Two of these plates, 4,000 a year, form the frame of an air scissors and must be interchangeable. The datum is the blades' pivot, on the plate's inner face. A collar with a 16.03 mm spigot is pressed in there. The frame block below is 40 mm wide and spans 38.5 to 49 mm under the pivot; it offers 3 mm dowels standing out 1.5 mm, at ±15 mm and 44.5 mm down, and M4 threads at ±9 mm and 43.5 mm down. M3 posts stand at ±12.25 mm, level with the pivot. Moving pin ends of 3 mm come within 0.1 mm of the face: one runs from 28 to 38 mm straight below the pivot, the other from 15.9 mm right and 18 down to 9.8 right and 22 down. A blade jammed at its tip loads the pivot with 500 N in the plate's plane. The tool may be 45 mm wide.

Stiffness in its own plane is what this plate is for, and 2.5 mm of 6061-T6, 40 mm wide, has plenty. At the block's top edge the jam gives 500 × 38.5 / 667 = 29 MPa.

The outline, 58 mm tall, is laser-cut: straight sides with a 20 mm radius over the top. Collar seat, dowel seats and tracks are then milled from the inner face in one set-up, which holds the pivot true to the dowels.

One dowel seat is a round hole and the other a slot 0.6 mm longer, so spacing errors don't stop the plate going on. Both are blind, 1.7 mm deep for 1.5 mm of dowel.

Two tracks, 5 mm wide and 0.5 mm deep, follow the pin ends and raise their clearance to 0.6 mm. Countersinks on the outer face take the M4 and M3 heads. The same plate, turned round, serves as front or rear.

CAD program (build123d, mm):

```python
"""Side plate. Its inner face lies on z = 0."""

import math
from build123d import *

LEAD = 0.3  # lead-in chamfers and broken edges
CLEARANCE = {3: 3.4, 4: 4.5, 5: 5.5}  # ISO 273, medium
COUNTERSINK = {3: 5.7, 4: 7.6, 5: 9.3}  # for DIN 965 heads
BODY_W = 40
BODY_L = 56
END_PITCH = 30
STROKE = 10
PLATE_T, PLATE_L, PLATE_Z = 2.5, 58, BODY_L + 1
DOWEL_Z = BODY_L + 4.5
DOWEL_SEAT_D, DOWEL_SEAT_DEPTH, DOWEL_SLOT = 3.02, 1.7, 0.6  # a blind hole and a blind slot in each plate
TRACK_W, TRACK_DEPTH = 5, 0.5  # two tracks clear the ends of trunnion and link pin
FOOT_M, FOOT_PITCH, FOOT_Z = 4, 18, BODY_L + 5.5  # both holes of each plate take a screw
POST_M = 3
POST_PITCH = 24.5
PIVOT_Z = 105
BLADE_OPEN = 24.5  # each edge from the middle, with the rod out
TAIL_PIN = (7, -23)
COLLAR_SPIGOT = 16
LINK_L = 18.8
TAIL = Vector(TAIL_PIN).rotate(Axis.Z, BLADE_OPEN)
TAIL_X, TAIL_Z = TAIL.X, PIVOT_Z + TAIL.Y
LINK_ANGLE = math.degrees(math.acos(TAIL_X / LINK_L))
YOKE_Z = TAIL_Z - LINK_L * math.sin(math.radians(LINK_ANGLE))


def meet(a, to_a, b, to_b):
    """The point at to_a from a and to_b from b, on the right of the way from a to b."""
    way = Vector(b) - Vector(a)
    turn = math.acos((to_a**2 + way.length**2 - to_b**2) / (2 * to_a * way.length))
    return Vector(a) + way.normalized().rotate(Axis.Z, -math.degrees(turn)) * to_a


TAIL_SHUT = meet((0, YOKE_Z - STROKE - PIVOT_Z), LINK_L, (0, 0), TAIL.length)
TRACKS = [(Vector(0, YOKE_Z - PIVOT_Z), Vector(0, YOKE_Z - STROKE - PIVOT_Z)), (TAIL, TAIL_SHUT)]  # from open to shut, about the pivot


def rim(shape, d, z):
    """The round edge of that diameter at that height."""
    return [e for e in shape.edges().filter_by(GeomType.CIRCLE) if abs(2 * e.radius - d) < 1e-3 and abs(e.center().Z - z) < 1e-3]


def plate_outline():
    """The side plate's blank, with the pivot at the origin."""
    foot = PLATE_Z - PIVOT_Z
    crown = foot + PLATE_L - BODY_W / 2
    with BuildSketch() as outline:
        with BuildLine():
            sides = Polyline((-BODY_W / 2, crown), (-BODY_W / 2, foot), (BODY_W / 2, foot), (BODY_W / 2, crown))
            ThreePointArc(sides @ 1, (0, foot + PLATE_L), sides @ 0)
        make_face()
    return outline.sketch


with BuildPart() as plate:
    extrude(plate_outline(), PLATE_T)
    chamfer(plate.edges().group_by(Axis.Z)[-1], LEAD)
    Hole(COLLAR_SPIGOT / 2)
    chamfer(rim(plate, COLLAR_SPIGOT, 0), LEAD)
    chamfer(rim(plate, COLLAR_SPIGOT, PLATE_T), LEAD / 2)
    with Locations((0, 0, PLATE_T)):
        with GridLocations(POST_PITCH, 0, 2, 1):
            CounterSinkHole(CLEARANCE[POST_M] / 2, COUNTERSINK[POST_M] / 2, counter_sink_angle=90)
    with Locations((0, FOOT_Z - PIVOT_Z, PLATE_T)):
        with GridLocations(FOOT_PITCH, 0, 2, 1):
            CounterSinkHole(CLEARANCE[FOOT_M] / 2, COUNTERSINK[FOOT_M] / 2, counter_sink_angle=90)
    with BuildSketch():
        with Locations((-END_PITCH / 2, DOWEL_Z - PIVOT_Z)):
            Circle(DOWEL_SEAT_D / 2)
        with Locations((END_PITCH / 2, DOWEL_Z - PIVOT_Z)):
            SlotCenterToCenter(DOWEL_SLOT, DOWEL_SEAT_D)
    extrude(amount=DOWEL_SEAT_DEPTH, mode=Mode.SUBTRACT)
    with BuildSketch():
        for start, end in TRACKS:
            SlotCenterPoint((start + end) / 2, end, TRACK_W)
    extrude(amount=TRACK_DEPTH, mode=Mode.SUBTRACT)

result = plate.part
```
